This bracket hangs a robot's face on its nodding axis, inside a ball-shaped head. Datum: the ball's centre, with the axis running left to right; sizes in mm.

- Face: three bosses for 3.5 mm tapping screws end 64 ahead, at 22 to each side and 30 below, and on the middle 42 above.
- Drive side (left): a friction washer 26 across presses outward on the bracket at 36.5, with 200 N from a spring outside. The washer sits on an 18 mm spigot and slips at 1.25 N m.
- Other side: a plain bush, 10 outside, at 36.5 to 38.5. An angle sensor board stands outside it on two M3 standoffs, 15 ahead of and behind the axis.
- Between them stands the neck's yoke with a gearmotor, 48 wide and 32 deep; the bracket swings 15° each way round it.
- Load: 15 N sideways at the face.
- One per robot, 2,000 a year.

The bracket has to reach round the yoke from both ends of the axis to the face in front, so it is a channel: two cheeks 73 mm apart inside and a web 64 mm ahead. It is laser-cut and bent from 2 mm DC01.

The cheeks are 28 mm wide, which backs the 26 mm friction washer fully. The left one has an 18.2 mm hole that turns on the spigot. The right one has a 10 mm hole for the bush and two 4.2 mm holes for pressed standoffs.

Flat sheet is weakest against a sideways push, and the left cheek is weakest at the axis, where its hole leaves 9.8 mm of the width, or 6.5 mm³. If this cheek took all 15 N with a lever of 62 mm, the moment would be 930 N mm. The washer, pressed on with 200 N, takes about half of it ahead of the axis, so some 465 N mm pass the hole and give 71 MPa. That is half of the 140 MPa at which DC01 may begin to yield. At the bend, where the cheek has its full 18.7 mm³, even all 930 N mm would give only 50 MPa.

The web is 58 mm wide at the two lower screws and tapers upward to the single one. Three points let the face sit without rocking.

The part in build123d (millimetres):

```python
"""Head bracket, about the ball's centre: x to the robot's left, y up, z ahead."""

import math
from build123d import *

CLEAR = 3.9
PLATE = 2
BEND = 2
M3_PRESS = 4.2
BRACKET_BOSSES, BRACKET_OUT = [(22, -30), (-22, -30), (0, 42)], 64
ANGLE_HOLES = 15
CHEEK_X = 36.5
NOD_SPIGOT = 18
MIDDLE = [(0, 0)]


def strip(plane, points, thick, near, far):
    """A bent strip whose middle line runs through points in plane, from near to far along the plane's normal."""
    points, sides = [Vector(p) for p in points], []
    ways = [(b - a).normalized() for a, b in zip(points, points[1:])]
    lefts = [Vector(-way.Y, way.X) for way in ways]
    radius = max(BEND, thick) + thick / 2
    for off in (thick / 2, -thick / 2):
        edges, last = [], points[0] + lefts[0] * off
        for corner, a, b, left_a, left_b in zip(points[1:], ways, ways[1:], lefts, lefts[1:]):
            back = radius * math.tan(math.radians(a.get_angle(b)) / 2)
            start, end = corner - a * back + left_a * off, corner + b * back + left_b * off
            edges += [Edge.make_line(last, start), Edge.make_tangent_arc(start, a, end)]
            last = end
        sides.append([*edges, Edge.make_line(last, points[-1] + lefts[-1] * off)])
    caps = [Edge.make_line(sides[0][k] @ at, sides[1][k] @ at) for k, at in ((0, 0), (-1, 1))]
    return Solid.extrude(plane.offset(near) * Face(Wire([*sides[0], *sides[1], *caps])), plane.z_dir * (far - near))


def mirrored(points):
    """A half outline, listed upward on the +x side, with its mirror image."""
    return [*points, *((-x, y) for x, y in reversed(points) if x)]


def circles(*patterns):
    """Draws holes into the sketch that is open; each pattern is (diameter, places)."""
    for d, places in patterns:
        with Locations(places):
            Circle(d / 2)


BRACKET_WEB, CHEEK, NOD_BUSH = [(29, -37), (29, 16), (8, 49)], (28, 22), 10  # half outline; width, and reach behind the axis

# Holds the face plate on the nod axis
x, z, (width, reach) = CHEEK_X + PLATE / 2, BRACKET_OUT - PLATE / 2, CHEEK
with BuildPart() as bracket:
    add(strip(Plane.XZ, [(-x, -reach), (-x, z), (x, z), (x, -reach)], PLATE, -width / 2, width / 2))
    with BuildSketch(Plane.XY.offset(BRACKET_OUT)) as web:
        Polygon(*mirrored(BRACKET_WEB), align=None)
        fillet(web.vertices(), 3)
    extrude(amount=-PLATE)
    with Locations([(u, v, z) for u, v in BRACKET_BOSSES]):
        Hole(CLEAR / 2, PLATE)
    with BuildSketch(Plane.YZ.offset(CHEEK_X)):  # the clutch's side
        Circle(NOD_SPIGOT / 2 + 0.1)
    extrude(amount=PLATE, mode=Mode.SUBTRACT)
    with BuildSketch(Plane.YZ.offset(-CHEEK_X)):  # the side of the bush and the angle board
        circles((NOD_BUSH, MIDDLE), (M3_PRESS, [(0, ANGLE_HOLES), (0, -ANGLE_HOLES)]))
    extrude(amount=-PLATE, mode=Mode.SUBTRACT)

result = bracket.part
```
